Inside a robot's wrist the drive to the tool turns two corners, and at each a pinion like this meets an equal gear at 90°: module 3, 18 straight teeth, 11 mm wide. Distances count from the point where the two axes cross. Two ball bearings, 20 x 42 x 12, carry the pinion at 42 to 54 and 78 to 90. A spur gear of 116 mm pitch diameter sits against the second, from 90 to 116, with its teeth in the outer 16 mm; its bore is an involute spline, module 0.8 with 19 teeth. A 17 mm circlip holds it, and a cover lies at 124. The torque reaches 46 N m at 1,370 rpm, in grease and in both directions. Each robot has two, so 1,200 are made a year.

Gear head and shaft are one piece, so there is no key or end screw to work loose as the torque reverses. At 46 N m the force at mid-tooth is 2 kN, about 210 MPa at the root. With rolling contact at 1,370 rpm that asks for 16MnCr5, case-hardened.

The blank is turned, the mitre teeth are milled and the spline is hobbed. After hardening, the 20 mm seats are ground. Between the two bearings the shaft is relieved to 19.5, so the inner one is pressed only over the two seats, 13 mm each, and slides freely between them. A 26 mm collar behind the head sets its distance from the crossing point.

The spline runs from 101 to 121. In front of it a 13 mm neck, just under the spline's root, lets the hob run out. This is the weakest place: 16 × 46,000 / (π × 13³) = 107 MPa of shear, and about 70 of bending from the spur gear. Hardened steel carries both.

CAD program (CadQuery, mm):

```python
"""Cross pinion."""

import math
import cadquery as cq


class Gear:
    def __init__(self, module, teeth, width):
        self.module, self.teeth, self.width = module, teeth, width


class Ring:
    def __init__(self, bore, d, width):
        self.bore, self.d, self.width = bore, d, width


def polar(r, angle):
    return r * math.cos(math.radians(angle)), r * math.sin(math.radians(angle))


def tip(gear):
    return gear.module * (gear.teeth + 2)


EDGE = 0.5
FIT = 0.012
BACKLASH = 0.06
SPLINE_PLAY = 0.01
J6_MITRE = Gear(3, 18, 11)
SPLINES = {6: Gear(0.8, 19, 20)}  # involute splines by axis
BEARINGS = {"6004": Ring(20, 42, 12)}
CIRCLIPS = {17: Ring(16, 20, 1)}  # DIN 471, by shaft diameter; those in the tips of splines are cut deeper
GROOVE_PLAY = 0.1
CROSS_PINION_END = 121
CARTRIDGE_BEARINGS = (42, 78)


def groove(d, z, size):
    """A circlip's groove in a shaft of diameter d; the clip bears on the work at z."""
    high = z + CIRCLIPS[size].width + GROOVE_PLAY
    return [(d, z), (CIRCLIPS[size].bore, z), (CIRCLIPS[size].bore, high), (d, high)]


def relief(size, seats):
    """A shaft is turned thinner between the seats of two like bearings."""
    d, start, end = BEARINGS[size].bore, seats[0] + BEARINGS[size].width + 1, seats[1] - 1
    return [(d + FIT, start), (d - 0.5, start), (d - 0.5, end), (d + FIT, end)]


NECKS = {6: 13}


def mitre_head(gear):
    """The blank of a mitre gear from its toe face round to its back, with the cone's apex at z = 0."""
    r, m = gear.module * gear.teeth / 2, gear.module / math.sqrt(2)
    toe = 1 - gear.width / (r * math.sqrt(2))
    crown, back = (2 * (r + m), r - m), (2 * (r - 2.6 * m), r + 2.6 * m)
    return [(round(d, 2), round(z, 2)) for d, z in ((2 * (r - 1.7 * m) * toe, (r + 1.7 * m) * toe), (crown[0] * toe, crown[1] * toe), crown, back)]


J6_HEAD = mitre_head(J6_MITRE)
SPUR_Y, SPUR_LENGTH = CARTRIDGE_BEARINGS[1] + BEARINGS["6004"].width, 26
CROSS_PINION_SECTION = [
    (0, J6_HEAD[0][1]),
    *J6_HEAD,
    (26, J6_HEAD[-1][1]),
    (26, CARTRIDGE_BEARINGS[0]),
    (20 + FIT, CARTRIDGE_BEARINGS[0]),
    *relief("6004", CARTRIDGE_BEARINGS),
    (20 + FIT, SPUR_Y),
    (NECKS[6], SPUR_Y),
    (NECKS[6], CROSS_PINION_END - SPLINES[6].width),
    (tip(SPLINES[6]), CROSS_PINION_END - SPLINES[6].width),
    *groove(tip(SPLINES[6]), SPUR_Y + SPUR_LENGTH, 17),
    (tip(SPLINES[6]), CROSS_PINION_END),
    (0, CROSS_PINION_END),
]


def spin(section):
    """Revolves a section of (diameter, z) about the z axis."""
    return cq.Workplane("XZ").polyline([(d / 2, z) for d, z in section]).close().revolve(360, (0, 0), (0, 1))


def broken(section):
    """A turned section, listed anticlockwise, with its square outer edges chamfered."""
    points = []
    for before, (d, z), after in zip(section[-1:] + section[:-1], section, section[1:] + section[:1]):
        a = cq.Vector((before[0] - d) / 2, before[1] - z, 0)
        b = cq.Vector((after[0] - d) / 2, after[1] - z, 0)
        if d and abs(a.dot(b)) < 1e-6 and b.cross(a).z > 0 and min(a.Length, b.Length) > 3.5 * EDGE:
            points += [(d + 2 * EDGE * way.normalized().x, z + EDGE * way.normalized().y) for way in (a, b)]
        else:
            points.append((d, z))
    return points


def half_tooth(module, teeth, r, backlash):
    """Half the angle that a 20 degree involute tooth spans at radius r."""
    base, involute = module * teeth / 2 * math.cos(math.radians(20)), lambda a: math.tan(a) - a
    return math.degrees((math.pi * module / 2 - backlash) / (module * teeth) + involute(math.radians(20)) - involute(math.acos(min(1, base / r))))


def around(gap, teeth):
    """One tooth gap repeated about the z axis."""
    return cq.Workplane(obj=cq.Compound.makeCompound([gap.rotate((0, 0, 0), (0, 0, 1), 360 * k / teeth) for k in range(teeth)]))


def tooth_gaps(gear, start, end, backlash=BACKLASH):
    """The tooth gaps of a spur gear or spline; a tooth stands on +x."""
    radii = [gear.module * (gear.teeth / 2 + rise) for rise in (-1.25, -0.1, 1.25)]
    one, other = (
        [polar(r, 180 / gear.teeth + way * (180 / gear.teeth - half_tooth(gear.module, gear.teeth, r, backlash))) for r in radii]
        for way in (-1, 1)
    )
    gap = (
        cq.Workplane("XY", origin=(0, 0, start))
        .moveTo(*one[0])
        .threePointArc(one[1], one[2])
        .lineTo(*other[2])
        .threePointArc(other[1], other[0])
        .close()
        .extrude(end - start)
    )
    return around(gap.val(), gear.teeth)


def mitre_flank(gear, rise):
    """Where the line from the apex through a flank, rise modules over the pitch cone, meets the plane z = 1. The gap lies on +x."""
    r, teeth = gear.module * gear.teeth / 2, gear.teeth * math.sqrt(2)
    half = 180 / gear.teeth - math.sqrt(2) * half_tooth(gear.module, teeth, gear.module * (teeth / 2 + rise), BACKLASH)
    step = rise * gear.module / math.sqrt(2)
    return polar((r + step) / (r - step), half)


def mitre_gap(gear, z):
    """The section of one tooth gap, z from the apex, with a round root."""
    flank = [(x * z, y * z) for x, y in (mitre_flank(gear, rise) for rise in (-1, 0.1, 1.2))]
    other = [(x, -y) for x, y in flank]
    return (
        cq.Workplane("XY", origin=(0, 0, z))
        .moveTo(*flank[0])
        .threePointArc(flank[1], flank[2])
        .lineTo(*other[2])
        .threePointArc(other[1], other[0])
        .threePointArc((flank[0][0] - flank[0][1], 0), flank[0])
        .wire()
        .val()
    )


def mitre_gaps(gear):
    head = mitre_head(gear)
    gap = cq.Solid.makeLoft([mitre_gap(gear, head[1][1] - 1), mitre_gap(gear, head[3][1])], True)
    return around(gap, gear.teeth)


section = CROSS_PINION_SECTION
gear = J6_MITRE
spline = SPLINES[6]
end = CROSS_PINION_END

result = (
    spin(broken(section))
    .cut(mitre_gaps(gear))
    .cut(tooth_gaps(spline, end - spline.width, end, SPLINE_PLAY))
)
```
